- Guards the mains plug at the back of a classroom robot and stops it from working loose.
- Datum: centre of the C14 inlet, whose mouth is flush with a flat steel panel.
- The plug is angled: it stands 28 mm off the panel, and its cord leaves level to one side.
- Two M3 threads in the panel, 36 mm to either side and 2 mm below the centre.
- The plug is pushed in first; the guard must then go on over plug and cord.
- It may stand 45 mm off the panel.
- Above the inlet, 20 mm toward the cord's side, the panel carries a cable clip, which begins 23 mm above the centre and stands 8 mm off the panel, and an air fitting, which begins 38 mm above the centre and stands 16 mm off.
- A tug of 50 N straight back must not free the plug.
- Dry room, knocks from bags and chairs; 1,000 a year.

A plug that can't move back can't come out, so the guard is a box with its rear wall just behind the plug. It is 2 mm DC01, laser-cut, bent and painted.

Inside it is 33 mm deep. The 28 mm plug can therefore back out by 5 mm at most. Outside it stands 35 mm off the panel. The bottom is open. On the cord's side a slot runs through the foot and the side wall, from 7 mm above to 7 mm below the centre and up to 24.5 mm off the panel. It opens toward the panel, so the hood goes on straight from behind, over plug and cord. With a notch open downwards it would have to start over 21 mm higher to pass the cord, and its roof would meet the cable clip after 3 mm. The cord would also lie across a screw 2 mm below the centre. On that side the hole therefore sits 14 mm below the centre, in the 14 mm of foot under the slot, and both screws can be reached. The panel's designer is asked to move that one thread down by 12 mm to suit. Above the slot 8.5 mm of wall and foot remain, which hang on the rear wall and only rest on the panel: some 45 N from the side on their end bend them for good, but don't free the plug. A roof folded from the rear wall sheds knocks but not drips: a slit 2.5 mm wide stays open along each side of it, which a dry room allows.

Two feet turn outwards to the M3 threads. With 25 N on each foot and 11 mm from side wall to screw, the bending is 275 / (36.5 × 2² / 6) = 11 MPa, and 275 / (14 × 2² / 6) = 29 MPa in the 14 mm of foot under the slot, so the sheet is thick for knocks and not for the tug.

CAD program (FreeCAD, mm):

```python
"""Inlet hood. Guards the mains plug and keeps it in. The inlet is flush, which leaves 33 for an angled plug of 28; its cord leaves level, by the notch.
The centre of the inlet's mouth lies at (-148, 0, 46); x points into the panel and z up."""

import FreeCAD as App
import Part
from FreeCAD import Vector

CLEARANCE = {3: 3.4, 4: 4.5, 5: 5.5, 6: 6.6, 8: 9.0}
SHEET, BEND_R = 2, 2

REAR = -146
INLET_AT = (0, 46)
HOOD_Z, HOOD_DEPTH, HOOD_HALF, HOOD_SCREWS = (25, 66), 35, 26, [(-36, 44), (36, 32)]  # the second is reached under the cord
CORD_NOTCH = 14  # through side wall and foot at +y, open toward the panel


def bent(path, length, thick=SHEET, radius=BEND_R):
    """A bent strip, upright on z = 0: `path` is one face of its section, and the metal lies to its left."""
    path = [Vector(x, y, 0) for x, y in path]
    ways = [(b - a).normalize() for a, b in zip(path, path[1:])]
    lefts = [Vector(-w.y, w.x, 0) for w in ways]
    mitres = [lefts[0], *((a + b) * (1 / (1 + a.dot(b))) for a, b in zip(lefts, lefts[1:])), lefts[-1]]
    other = [p + m * thick for p, m in zip(path, mitres)]
    strip = Part.Face(Part.makePolygon([*path, *reversed(other), path[0]])).extrude(Vector(0, 0, length))
    for k in range(1, len(path) - 1):
        inside, outside = (other[k], path[k]) if ways[k - 1].cross(ways[k]).z > 0 else (path[k], other[k])
        for point, r in ((outside, radius + thick), (inside, radius)):
            middle = point + Vector(0, 0, length / 2)
            strip = strip.makeFillet(r, [e for e in strip.Edges if (e.CenterOfMass - middle).Length < 0.001])
    return strip


PANEL_FACE = REAR - SHEET

back, foot, corner = PANEL_FACE - HOOD_DEPTH, HOOD_SCREWS[1][0] + 5, SHEET + BEND_R
top = HOOD_Z[1] - corner - 0.5

plan = [(PANEL_FACE, foot), (PANEL_FACE, HOOD_HALF - SHEET), (back + SHEET, HOOD_HALF - SHEET)]
walls = bent([*[(x, -y) for x, y in plan], *plan[::-1]], top - HOOD_Z[0]).translated(Vector(0, 0, HOOD_Z[0]))

roof_half = HOOD_HALF - corner - 0.5
roof = bent([(PANEL_FACE - 0.5, HOOD_Z[1]), (back, HOOD_Z[1]), (back, top - 1)], 2 * roof_half)
upright = App.Placement(Vector(0, roof_half, 0), App.Rotation(Vector(1, 0, 0), 90))
roof = roof.transformed(upright.toMatrix())

holes = [
    Part.makeCylinder(CLEARANCE[3] / 2, SHEET, Vector(PANEL_FACE, y, z), Vector(-1, 0, 0))
    for y, z in HOOD_SCREWS
]

notch_x = PANEL_FACE - (HOOD_DEPTH + CORD_NOTCH) / 2
notch = Part.makeBox(
    PANEL_FACE + CORD_NOTCH - notch_x,
    foot - HOOD_HALF + SHEET,
    CORD_NOTCH,
    Vector(notch_x, HOOD_HALF - SHEET, INLET_AT[1] - CORD_NOTCH / 2),
)
notch = notch.makeFillet(CORD_NOTCH / 2 - 1, [e for e in notch.Edges if e.BoundBox.YLength > 1])

part = walls.fuse(roof).removeSplitter()
for tool in [*holes, notch]:
    part = part.cut(tool)

result = part.removeSplitter()
Part.show(result)
```
